- Guides one end of a sheet stack at each corner of a magazine, and slides inside an angle-shaped post to suit the sheets.
- Datum: the corner of the stack, on the deck.
- Guiding face: 2 mm off the stack's end.
- Post: one inner wall stands 97.5 mm beyond the stack's side, the other 142.5 mm beyond its end. The post is 620 mm high.
- Clamping: an M8 lever through a slot in the first wall, 450 mm up and 55 mm beyond the stack's end. It needs a fixed thread in this piece.
- A 2.5 mm blade, which guides the stack's side, is welded on 2 mm beyond that side.
- Bundles are dropped in by hand, up to 15 mm off.
- The stack lies on a 12 mm board. When full, its top is 680 mm above the deck.
- 160 a year, for left and right corners.

The piece must touch the post's wall and also reach in front of the stack, so its back is 128 mm wide: 97.5 mm to the wall and 30 mm of overlap on the stack's end. Two 125 mm flanges make it a channel. That keeps 1.5 mm S235 stiff and gives a broad face to clamp on the post, with 15 mm left behind it.

A weld nut sits in a 10.5 mm hole in the flange, 53 mm from the back. Both flanges have this hole, so one piece fits left and right corners.

The back ends in a 30 mm lip, bent 30 degrees away from the stack. It leads in sheets that are 30 x sin 30° = 15 mm off. The back is 680 mm high, like a full stack, and the lip ends at 710 mm. A back of 540 mm would keep the lip below the post's top, but the lip would end at 570 mm, and the top 110 mm of a full stack would be neither guided nor led in. The back therefore stands 60 mm above the post, whose wall still supports the flange for 170 mm above the lever. The blade ends 441 mm above the deck, which leaves the top 239 mm of the stack's side unguided. Its designer is asked to make it 267 mm longer, so that it too guides up to 680 mm. The flanges' upper corners are rounded to 12 mm for the hands. So are the lip's, which stand 30 mm higher, where bundles are set down: square, they would be sharp points of 1.5 mm sheet. The piece is laser cut and folded, then powder coated after welding.

The model, in FreeCAD:

```python
"""Liner. A channel in a post, whose back guides the stack's short side.
Origin: on the deck, in the middle of the guiding face, 33.5 beyond the stack's side and 2 beyond its end; +Y points away from the stack."""

import FreeCAD as App
import Part
from FreeCAD import Vector
from math import cos, radians, sin

FINE = 1.5
WELD_HOLE = {8: 10.5, 12: 14.8}
SHEET_Y = 1200
POST_Y = 745
POST_SLOT = 90
POST_SLOT_Z = 450
LINER_W = 128
LINER_D = 125
LINER_H = 680  # as high as a full stack
STACK_PLAY, CORNER_R = 2, 12
FLARE, FLARE_ANGLE = 30, 30  # the lips on liners and blades lead in sheets that are 15 off
TOL = 1e-4


def flare(z, width, t):
    """A lead-in: a bend of FLARE_ANGLE and its lip. z: the height of the edge, whose outer face is at Y = 0; it bends toward +Y."""
    a = radians(FLARE_ANGLE)

    def on_bend(r, angle):
        return Vector(-width / 2, 2 * t - r * cos(angle), z + r * sin(angle))

    lip = Vector(0, sin(a), cos(a)) * FLARE
    outer, inner = on_bend(2 * t, a), on_bend(t, a)
    section = Part.Wire([
        Part.Arc(on_bend(2 * t, 0), on_bend(2 * t, a / 2), outer).toShape(),
        Part.makeLine(outer, outer + lip),
        Part.makeLine(outer + lip, inner + lip),
        Part.makeLine(inner + lip, inner),
        Part.Arc(inner, on_bend(t, a / 2), on_bend(t, 0)).toShape(),
        Part.makeLine(on_bend(t, 0), on_bend(2 * t, 0)),
    ])
    return Part.Face(section).extrude(Vector(width, 0, 0))


def rounded_block(width, depth, height, y, r):
    """A box from y toward +Y, its two upright edges at y rounded."""
    box = Part.makeBox(width, depth, height, Vector(-width / 2, y, 0))
    return box.makeFillet(r, [e for e in box.Edges if e.BoundBox.YMax < y + TOL and e.BoundBox.ZLength > height / 2
                              and e.BoundBox.XLength < TOL])


def channel(width, flange, t, height):
    """A folded U, its back on the X axis and its flanges toward +Y."""
    outside = rounded_block(width, flange, height, 0, 2 * t)
    inside = rounded_block(width - 2 * t, flange, height, t, t)
    return outside.cut(inside)


LINER_NUT = POST_Y - POST_SLOT - SHEET_Y / 2 - STACK_PLAY

liner = channel(LINER_W, LINER_D, FINE, LINER_H)
liner = liner.makeFillet(CORNER_R, [e for e in liner.Edges
                                    if e.CenterOfMass.z > LINER_H - TOL and e.CenterOfMass.y > LINER_D - TOL])

width, root = LINER_W - 8 * FINE, LINER_H + 2 * FINE
neck = Part.makeBox(width, FINE, root - LINER_H, Vector(-width / 2, 0, LINER_H))
liner = liner.fuse([neck, flare(root, width, FINE)]).removeSplitter()

# the lip's upper corners
liner = liner.makeFillet(CORNER_R, [e for e in liner.Edges
                                    if e.CenterOfMass.z > root + FLARE / 2 and abs(e.Length - FINE) < TOL])

liner = liner.cut(Part.makeCylinder(WELD_HOLE[8] / 2, 2 * LINER_W,
                                    Vector(-LINER_W, LINER_NUT, POST_SLOT_Z), Vector(1, 0, 0)))

result = liner
Part.show(result)
```
